A gearmotor, 12 mm wide and 10 mm high, lies in an open-topped pocket 12.5 mm wide in a small robot's chassis, and something must keep it from climbing out while letting it float 0.25 mm on its output shaft. Measured from the motor's axis, the pocket's rim is 2.5 mm up, with pilot holes for 2.6 mm screws 10.8 mm to either side; a circuit board lies 11.5 mm up, with 1.1 mm leads running close beneath it. A stalled motor twists with 0.18 N m. The robot works indoors, and 100 of these are wanted each year.

The stalled motor tries to roll in its pocket: 180 N mm over its 12 mm width lifts one edge with about 15 N. A small bridge with a screw on each side holds that easily, so I print it in PETG.

It is hat-shaped. The opening is 12.5 mm wide and its roof is 5.25 mm above the axis, which leaves the motor its 0.25 mm of float. If the bridge clamped the motor, the shaft would have to take up any misalignment.

The crown is 2.75 mm thick and ends 8 mm above the axis, which leaves 3.5 mm under the board for the leads. The legs and ears are 2 mm thick, and the ears have 3 mm clearance holes. Along the motor the bridge is 9 mm long.

I print it on its side, so that the layers follow the hat's outline and the lifting force doesn't pull them apart.

The part in FreeCAD (millimetres):

```python
"""Motor lock. A bridge that shuts the gearmotor in its pocket, about the motor's axis."""

import FreeCAD as App
import Part
from FreeCAD import Vector

TYRE_D = 45
AXLE_Z = TYRE_D / 2
MOTOR_W = 12
MOTOR_H = 10
MOTOR_PLAY = 0.25
LOCK_W = 9
LOCK_T = 2
LOCK_CROWN = 3
LOCK_SCREW_X = 10.8
LOCK_SEAT = 25
POST_D = 6.5
PITCH = 2.54
LARGE_CLEAR = 3


def row(count, pitch=PITCH):
    return [(k - (count - 1) / 2) * pitch for k in range(count)]


ear_z, pocket_w = LOCK_SEAT - AXLE_Z, MOTOR_W + 2 * MOTOR_PLAY
ears_w = 2 * LOCK_SCREW_X + POST_D
hat_w = pocket_w + 2 * LOCK_T
top_z = MOTOR_H / 2 + LOCK_CROWN

ears = Part.makeBox(ears_w, LOCK_W, LOCK_T, Vector(-ears_w / 2, -LOCK_W / 2, ear_z))
hat = Part.makeBox(hat_w, LOCK_W, top_z - ear_z, Vector(-hat_w / 2, -LOCK_W / 2, ear_z))
top_edges = [e for e in hat.Edges
             if abs(e.CenterOfMass.z - top_z) < 1e-3 and abs(abs(e.CenterOfMass.x) - hat_w / 2) < 1e-3]
hat = hat.makeFillet(1, top_edges)
lock = ears.fuse(hat).removeSplitter()

pocket_h = MOTOR_H + 2 * MOTOR_PLAY
pocket = Part.makeBox(pocket_w, LOCK_W + 2, pocket_h, Vector(-pocket_w / 2, -LOCK_W / 2 - 1, -pocket_h / 2))
holes = [Part.makeCylinder(LARGE_CLEAR / 2, LOCK_T + 2, Vector(x, 0, ear_z - 1))
         for x in row(2, 2 * LOCK_SCREW_X)]
lock = lock.cut([pocket] + holes)

result = lock.removeSplitter()
Part.show(result)
```
